- The catch point of an arm lock on a folding drone: a lever hooks round this rod and draws the arm onto its stop.
- The rod sits across two ears of the arm's root. The gap between them is 12 mm at its floor, and its draft opens it to 13.2 mm at the rod. Measured there from the middle of the gap:
  - near ear from 6.6 to 12.5 mm, bored 10 mm;
  - far ear from -6.6 to -12.5 mm, bored 6.1 mm, with the 10 mm bore running into it as far as -7 mm.
- The lever's rib, 8.4 mm wide, works in the gap. Its slot fits a round of 8.8 mm.
- The lock's tension must be adjustable by about 1 mm in all, with spanners, and then stay put.
- The lever's walls stand 22 mm from the middle on both sides.
- Pull across the middle: 450 N.
- Wet, with spray chemicals; 120,000 a year.

Tension has to be set by about 1 mm without moving the ears, so the rod is an eccentric. The 8.8 mm cam stands 0.55 mm off the axis, and half a turn moves it by 1.1 mm. Its sweep is 8.8 + 1.1 = 9.9 mm, which still passes the 10 mm bore of the near ear.

A 9.94 mm journal fills that bore. A 6 mm stem passes the far ear and ends in a rolled M6 thread. The cam's end shoulder seats at -7 mm, so the nut clamps the far ear alone and holds the setting without squeezing the two ears together. A hexagon head, 11 mm across flats, turns the rod.

Bending is small: 450 N over a span of about 16 mm gives 1.8 N m, or 27 MPa in the cam.

At 120,000 a year the blank is cold-headed from 304, which resists the wet, and only the cam is turned off centre.

The part in CadQuery (millimetres):

```python
"""Lock rod. An eccentric with a hexagon head: turning it sets the lock's tension, and its nut clamps it to the far ear."""

import math
import cadquery as cq

LOCK_D = 6
CAM_D, THROW, JOURNAL_D, EAR, CAM_SEAT, ROD_END, ROD_FLATS, ROD_HEAD = 8.8, 0.55, 10, 12.5, -7, -20, 11, 4

CAM_END = 6
ROD_NECK = EAR + 0.5

head = (
    cq.Workplane("XY", origin=(0, 0, ROD_NECK))
    .polygon(6, ROD_FLATS / math.cos(math.radians(30)))
    .extrude(ROD_HEAD)
)
journal = (
    cq.Workplane("XY", origin=(0, 0, CAM_END))
    .circle((JOURNAL_D - 0.06) / 2)
    .extrude(ROD_NECK - CAM_END)
)
cam = (
    cq.Workplane("XY", origin=(0, THROW, CAM_SEAT))
    .circle(CAM_D / 2)
    .extrude(CAM_END - CAM_SEAT)
)
shank = (
    cq.Workplane("XY", origin=(0, 0, ROD_END))
    .circle(LOCK_D / 2)
    .extrude(CAM_SEAT - ROD_END)
)

eccentric = head.union(journal).union(cam).union(shank)

result = eccentric
```
